- 480 a year, four to a round piano stool in the style of about 1815 to 1850.
- Job: to carry the frame and spread the feet, so that a sitter 100 mm off centre does not tip the stool.
- Datum: the floor and the stool's axis; x points outward.
- The frame's underside is 340 mm up; its rim has a radius of 140 mm. It has two round-ended mortises at x = 105 and 125, each 28 mm across the leg, 8 mm thick and 20 mm deep.
- A stretcher arm with a round end of 9.9 mm comes from the axis, 177 mm up, and ends at x = 114.
- Everything must stay within a radius of 200 mm, and preferably under the seat, whose radius is 175 mm.
- Load: up to 700 N on one foot.
- Wooden floors; the stool is sometimes dragged.

With four feet, the tipping line is at 0.71 of their radius, so they must touch the floor beyond 142 mm. A sabre curve suits the period and brings the foot out to 170 mm, with contact to 166 mm.

I choose mahogany with the grain along the leg. Front and back are arcs with one straight, easy to rout; the sides taper from 33 mm thick at the top to 25 mm at the foot. A bead between two quirks runs along each edge of the outer face.

The weakest section is at the stretcher's 10 mm hole, which is 17 mm deep and stops 13 mm short of the outer face. There 31 Nm on about 2,900 mm³ gives 11 MPa. The grain runs out towards the sloping foot, which remains the place to watch.

Twin tenons, 27.8 × 7.8 mm and 19 mm high, give about 1,500 mm² of flat cheek for glue. The foot's edges are rounded, 4 mm front and back, so that they don't splinter when dragged.

CAD program (CadQuery, mm):

```python
"""Leg."""

from math import asin, cos, degrees, radians, sin, sqrt
import cadquery as cq

FIT = 0.2
EASE = 2  # radius on the edges of frame and legs
LEAD_IN = 1  # chamfer on the leg's tenons
QUIRKS = (4.5, 8.5)  # from the edge
QUIRK_W, QUIRK_DEPTH = 1, 1.8
BEAD_R, BEAD_FLAT = 1.5, 0.1  # the beads' crowns are planed off with the face
FRAME_T = 25
FRAME_TOP = 365
MORTISE_ROOM = 1  # for glue, under each tenon
LEG_H = FRAME_TOP - FRAME_T
LEG_T_TOP, LEG_T_FOOT = 33, 25
WAIST_Z, WAIST_IN, WAIST_OUT = 226, 95, 126
FRONT_R, BACK_R = 580, 450
BACK_UP, BACK_DOWN = 3, 20  # degrees that the back's arc runs above and below the waist
LEG_TOP_IN, FOOT_R = 97, 4
LEG_TENON_X, LEG_TENON_PITCH, LEG_TENON_W, LEG_TENON_T, LEG_TENON_L = 115, 20, 28, 8, 19  # twin tenons
STRETCHER_Z, ARM_D = 177, 10
ARM_END = 114
LEG_TAPER = degrees(asin((LEG_T_TOP - LEG_T_FOOT) / 2 / LEG_H))


def quirk_section(workplane):
    """One quirk with the flanks of its two beads; the face is x = 0, the wood lies at -x."""
    half, sunk = QUIRK_W / 2, BEAD_FLAT - BEAD_R
    crown = half + BEAD_R
    mid_x, mid_y = sunk + BEAD_R * sqrt(0.5), crown - BEAD_R * sqrt(0.5)
    return (
        workplane.moveTo(-QUIRK_DEPTH, -half)
        .lineTo(-QUIRK_DEPTH, half)
        .lineTo(sunk, half)
        .threePointArc((mid_x, mid_y), (BEAD_FLAT, crown))
        .lineTo(1, crown)
        .lineTo(1, -crown)
        .lineTo(BEAD_FLAT, -crown)
        .threePointArc((mid_x, -mid_y), (sunk, -half))
        .close()
    )


def twin_tenons(play):
    """A leg's tenons from above: they lie along the frame's grain, which runs across the leg here, so that all four cheeks are glued to long grain."""
    return (
        cq.Workplane("XY", origin=(LEG_TENON_X, 0, LEG_H))
        .rarray(LEG_TENON_PITCH, 1, 2, 1)
        .slot2D(LEG_TENON_W - play, LEG_TENON_T - play, 90)
    )


def leg_outline():
    """The leg from the side: x from the stool's axis, y from the floor."""
    back_x, front_x = WAIST_IN + BACK_R, WAIST_OUT + FRONT_R
    up, down = radians(BACK_UP), radians(BACK_DOWN)
    back_top = (back_x - BACK_R * cos(up), WAIST_Z + BACK_R * sin(up))
    back_foot = (back_x - BACK_R * cos(down), WAIST_Z - BACK_R * sin(down))
    shin_x = back_foot[0] + back_foot[1] * sin(down) / cos(down)
    front_top, front_foot = (front_x - sqrt(FRONT_R**2 - z**2) for z in (LEG_H - WAIST_Z, WAIST_Z))
    return (
        cq.Workplane("XZ")
        .moveTo(shin_x, 0)
        .lineTo(*back_foot)
        .threePointArc((WAIST_IN, WAIST_Z), back_top)
        .tangentArcPoint((LEG_TOP_IN, LEG_H), relative=False)
        .lineTo(front_top, LEG_H)
        .threePointArc((WAIST_OUT, WAIST_Z), (front_foot, 0))
        .close()
    )


side = cq.Plane(cq.Location((0, -LEG_T_FOOT / 2, 0), (90 + LEG_TAPER, 0, 0)))
centre = side.toWorldCoords((WAIST_OUT + FRONT_R, WAIST_Z))

# one half of the leg, tapered and eased
leg = leg_outline().extrude(LEG_T_TOP).edges("|Y and <Z").fillet(FOOT_R)
leg = leg.cut(cq.Workplane(side).rect(3 * LEG_H, 3 * LEG_H).extrude(LEG_T_TOP))
leg = leg.faces("<Y").edges("not >Z").fillet(EASE)

# quirks along the front
section_plane = cq.Plane(origin=centre, xDir=(1, 0, 0), normal=side.yDir)
for q in QUIRKS:
    quirk = quirk_section(cq.Workplane(section_plane).center(-FRONT_R, q))
    leg = leg.cut(quirk.revolve(360, (FRONT_R, 0, 0), (FRONT_R, 1, 0)))

leg = leg.mirror("XZ", union=True)

# tenons
leg = leg.union(twin_tenons(FIT).extrude(LEG_TENON_L))
leg = leg.faces(">Z").edges().chamfer(LEAD_IN)

# mortise for the stretcher's arm
leg = leg.cut(
    cq.Workplane("YZ").center(0, STRETCHER_Z).circle(ARM_D / 2).extrude(ARM_END + MORTISE_ROOM)
)

result = leg
```
